- Brings a servo motor's torque into a planetary gear: 5.7 N m peak, 11,900 r/min.
- Datum, the front end of the rotor shaft: 11.8 mm outside, with an 8 mm bore 14 deep and a 3 mm cross hole 6 mm behind the end for a spring pin.
- Three 22-tooth planets, module 0.6, without shift, run on an 11.4 mm orbit in a 60-tooth ring. They lie 23.9 to 31.9 mm in front of the datum.
- Another rotating part begins 32 mm in front.
- A washer with a 17 mm hole stands between motor and planets.
- The stage's ratio is 5 to 1.
- Motor and ring gear are centred by several fits in a row, so expect a little misalignment.
- 300 a year, greased.

A ratio of 5 with a 60-tooth ring calls for 15 teeth. On an 11.4 mm orbit they need a profile shift of +0.5, which also strengthens their roots. The tips are then 10.8 mm and pass through the washer.

Gear and shank are one piece of 16MnCr5, turned, hobbed and case hardened. The toothed part is 10 mm long and ends 0.5 mm short of the part in front. Behind it the shank drops to 7.6 mm, below the 8.1 root circle, so the hob runs out freely. At peak torque the shank sees 16 × 5,700 / (π × 7.6³) = 66 MPa. Slim and long, it gives by about 0.008 mm for 50 N, which lets the three planets centre the sun.

A 10 mm collar seats on the rotor shaft's end. The spigot behind it is ground to 8.02 for a press fit, 12 long, with a 3 mm cross hole for the pin as a second lock.

The model, in CadQuery:

```python
"""First sun.

Its toothed end is at z = 0, and z runs toward the motor; the datum, the rotor shaft's front end, is at z = 31.5.
Y_SUN_1 and Y_SUN_PIN are the places of the toothed end and the pin along the whole tool.
"""

import math
import cadquery as cq


def polar(radius, angle):
    return radius * math.cos(math.radians(angle)), radius * math.sin(math.radians(angle))


def tip_d(gear):
    """Diameter of a gear's blank."""
    module, teeth, shift, _ = gear
    return module * (teeth + 2 * shift + 2)


def length_of(steps):
    return sum(step[1] for step in steps)


SUN = (0.6, 15, 0.5, 0.02)  # module, teeth, shift, backlash
Y_SUN_1 = 252.5
Y_SUN_PIN = 290
SUN_PIN_D = 3
SUN_1 = [(tip_d(SUN), 10, 0.3, 0.3), (7.6, 19.5), (10, 2), (8.02, 12, 0, 0.6)]


def corners(steps):
    """The corners (radius, z) of a stepped shaft."""
    points, z = [], 0
    for d, length, *chamfers in steps:
        r = d / 2
        c0, c1 = chamfers or (0, 0)
        for point in (r - c0, z), (r, z + c0), (r, z + length - c1), (r - c1, z + length):
            if not points or math.dist(point, points[-1]) > 1e-6:
                points.append(point)
        z += length
    return points


def gap_flank(gear, count):
    """Points (radius, angle) up one side of a tooth gap; the gap's middle is at angle 0."""
    m, z, shift, backlash = gear
    pitch, pressure = m * z / 2, math.radians(20)
    base = pitch * math.cos(pressure)
    low = pitch + m * (shift - 1.25)
    high = pitch + m * (shift + 1.05)
    half = (math.pi / 2 + 2 * shift * math.tan(pressure) - backlash / m) / z + math.tan(pressure) - pressure
    radii = [max(low, base) + (high - max(low, base)) * (k / (count - 1)) ** 1.5 for k in range(count)]
    teeth = [(r, math.degrees(half - math.tan(a := math.acos(base / r)) + a)) for r in radii]
    teeth = [(low, teeth[0][1])] * (low < base) + teeth
    return [(r, 180 / z - angle) for r, angle in teeth]


def tooth_gap(gear, length):
    """One gap of a spur gear, with its middle on +x."""
    flank = gap_flank(gear, 3)
    left, right = ([polar(r, side * angle) for r, angle in flank] for side in (1, -1))
    opening = (flank[-1][0] + 0.3, 0)
    gap = cq.Workplane("XY").moveTo(*left[0])
    if len(left) > 3:
        gap = gap.lineTo(*left[1])
    gap = (
        gap.threePointArc(left[-2], left[-1])
        .lineTo(*opening)
        .lineTo(*right[-1])
        .threePointArc(right[-2], right[-3])
    )
    if len(right) > 3:
        gap = gap.lineTo(*right[0])
    return gap.close().extrude(length)


piece = (
    cq.Workplane("XZ")
    .polyline(corners(SUN_1) + [(0, length_of(SUN_1)), (0, 0)])
    .close()
    .revolve(360, (0, 0, 0), (0, 1, 0))
)

# Outer teeth have a tooth on +x.
gap = tooth_gap(SUN, SUN_1[0][1])
teeth = SUN[1]
for k in range(teeth):
    piece = piece.cut(gap.rotate((0, 0, 0), (0, 0, 1), (180 + 360 * k) / teeth))

pin_hole = (
    cq.Workplane("YZ", origin=(0, 0, Y_SUN_PIN - Y_SUN_1))
    .circle(SUN_PIN_D / 2)
    .extrude(tip_d(SUN), both=True)
)

result = piece.cut(pin_hole)
```
